Design the arm that carries one motor of a 5-inch quadcopter. We use four per craft, 1,600 a year.

Put the datum at the outer of two M3 screws that clamp the root between two flat plates. The motor's axis is 81.9 mm out along the arm. The inner screw is 18.7 mm the other way, on a line 5.3 degrees askew to the arm. The arm must fit either face up, because turning it over gives the craft its second motor layout.

The motor is up to 30 mm across, on four M3 screws on a 16 mm circle at 45 degrees to the arm, with a shaft end that needs a 9 mm hole. At the root, other screws pass 9.2 mm beside the line of the two screws. The craft's centre line passes 5.3 mm from the inner screw, at 55 degrees to the screw line, and the opposite arm begins just across it.

Thrust is 17 N. In a crash the tip takes 100 N from below, and must touch before the motor does. Wires are taped along the arm. Cost matters more than grams.

The crash load decides the thickness. With the knock 105.6 mm from the outer screw, and 11.5 mm of width left beside its hole, 5.5 mm of glass-epoxy sees 182 MPa. The laminate bears 300 MPa. At 4 mm it would see 344 MPa.

The arm is drilled and routed from sheet with the warp along its length. Carbon would be lighter, but costs several times as much.

The root is 12 mm wide and symmetrical about the line of its screws, so it fills the same space either way up. It ends in a point whose flank stops 0.1 mm short of the centre line.

From about 15 mm at the outer screw the shank narrows to 9.6 mm, as the bending moment falls. A barb on each side keeps the wire tape from sliding. The head is 22 mm wide, with a 9.5 mm bore for the shaft end. The tip reaches 24.7 mm past the motor's axis, 9.7 mm beyond a 30 mm motor.

The part in CadQuery (millimetres):

```python
"""Arm."""

import math
import cadquery as cq


class Lobe(tuple):
    """A round end (x, y, radius) of an outline, about a centre. The other stations of an outline are corners (x, y, radius)."""


ARM_T = 5.5
EDGE = 0.4  # chamfer round the outline, on both faces
WHEELBASE = 235
MOTOR_XY = WHEELBASE / 2 * math.cos(math.radians(45))
POST_X, POST_Y = 30.2, 20.6  # outer screw, from the middle of the craft
ROOT_X, ROOT_Y = 19.5, 5.3  # inner screw, also from the middle of the craft
ARM_L = math.hypot(MOTOR_XY - POST_X, MOTOR_XY - POST_Y)
ARM_ANGLE = math.degrees(math.atan2(MOTOR_XY - POST_Y, MOTOR_XY - POST_X))
ROOT_L = math.hypot(POST_X - ROOT_X, POST_Y - ROOT_Y)
ROOT_ANGLE = math.degrees(math.atan2(POST_Y - ROOT_Y, POST_X - ROOT_X))
ROOT_W, ROOT_TAPER_L, ROOT_GAP = 12, 10, 0.2  # the roots of a pair face each other on the centre line and clear the other screws beside them
ARM_HOLE_D = 3.1  # close clearance for M3, at the root and the motor
MOTOR_PCD, MOTOR_BORE_D = 16, 9.5  # motor face: four M3 on a 16 mm circle
ARM_TIP = Lobe((19.7, 0, 5))  # this and the next two: from the motor's axis
ARM_SIDE = [(20, 6.1, 20), (12, 10.2, 22), (4.6, 11.1, 0.6), (0, 6.7, 4), (-4.3, 11, 0.6), (-8.6, 11, 5), (-20.5, 4.8, 25),
            (-45, 4.8, 2), (-47.3, 7.5, 0.8), (-49.8, 4.9, 2), (-58, 5.3, 80), (-82, 7.5, 20)]
ARM_WINDOW = [(22, 0, 2), (10.2, 6.5, 2), (11.3, 0, 10), (10.2, -6.5, 2)]


def flipped(stations):
    """The same stations on the other side of the x axis, in the opposite order."""
    return [(x, -y, r) for x, y, r in reversed(stations)]


def whole(half):
    return half + flipped([s for s in half if s[1]])


def polar(r, angle):
    return cq.Vector(r * math.cos(angle), r * math.sin(angle))


def outline(stations):
    """A closed wire of straight lines and tangent arcs through corners and round lobes; past lobes it runs counter-clockwise."""
    spots = [(cq.Vector(s[0], s[1]), s[2] if isinstance(s, Lobe) else 0) for s in stations]
    ways = [math.atan2(b.y - a.y, b.x - a.x) + math.asin((ra - rb) / (b - a).Length)
            for (a, ra), (b, rb) in zip(spots, spots[1:] + spots[:1])]
    bends = []
    for station, (at, lobe), come, go in zip(stations, spots, ways[-1:] + ways, ways):
        if lobe:
            bends.append((at + polar(lobe, come - math.pi / 2), at + polar(lobe, go - math.pi / 2)))
        else:
            lead = station[2] * math.tan(abs(math.remainder(go - come, 2 * math.pi)) / 2)
            bends.append((at - polar(lead, come), at + polar(lead, go)))
    wire = cq.Workplane("XY").moveTo(bends[-1][1].x, bends[-1][1].y)
    for start, end in bends:
        wire = wire.lineTo(start.x, start.y).tangentArcPoint((end.x, end.y), relative=False)
    return wire.close()


def on_root(u, v):
    """A place on the arm, u along the line of its two screws and v across it."""
    p = polar(math.hypot(u, v), math.atan2(v, u) + math.radians(ROOT_ANGLE - ARM_ANGLE))
    return p.x, p.y


ROOT_HOLES = [(0, 0), on_root(-ROOT_L, 0)]


def arm_outline():
    tip_x, tip_y, tip_r = ARM_TIP
    side = [(ARM_L + x, y, r) for x, y, r in ARM_SIDE]
    point = ROOT_L + (ROOT_Y - ROOT_GAP / 2) / math.sin(math.radians(ROOT_ANGLE))
    shoulder = point - ROOT_W / 2 / math.tan(math.radians(ROOT_ANGLE))
    root = [(-ROOT_TAPER_L, ROOT_W / 2, 20), (-shoulder, ROOT_W / 2, 1.5), (-point, 0, 2)]
    root = [(*on_root(u, v), r) for u, v, r in whole(root)]
    return outline([Lobe((ARM_L + tip_x, tip_y, tip_r)), *side, *root, *flipped(side)])


window = outline(ARM_WINDOW).extrude(ARM_T).translate((ARM_L, 0, 0))

result = (
    arm_outline()
    .extrude(ARM_T)
    .faces("|Z")
    .edges()
    .chamfer(EDGE)
    .cut(window)
    .pushPoints(ROOT_HOLES)
    .circle(ARM_HOLE_D / 2)
    .cutBlind(ARM_T)
    .center(ARM_L, 0)
    .circle(MOTOR_BORE_D / 2)
    .cutBlind(ARM_T)
    .polarArray(MOTOR_PCD / 2, 45, 360, 4)
    .circle(ARM_HOLE_D / 2)
    .cutBlind(ARM_T)
)
```
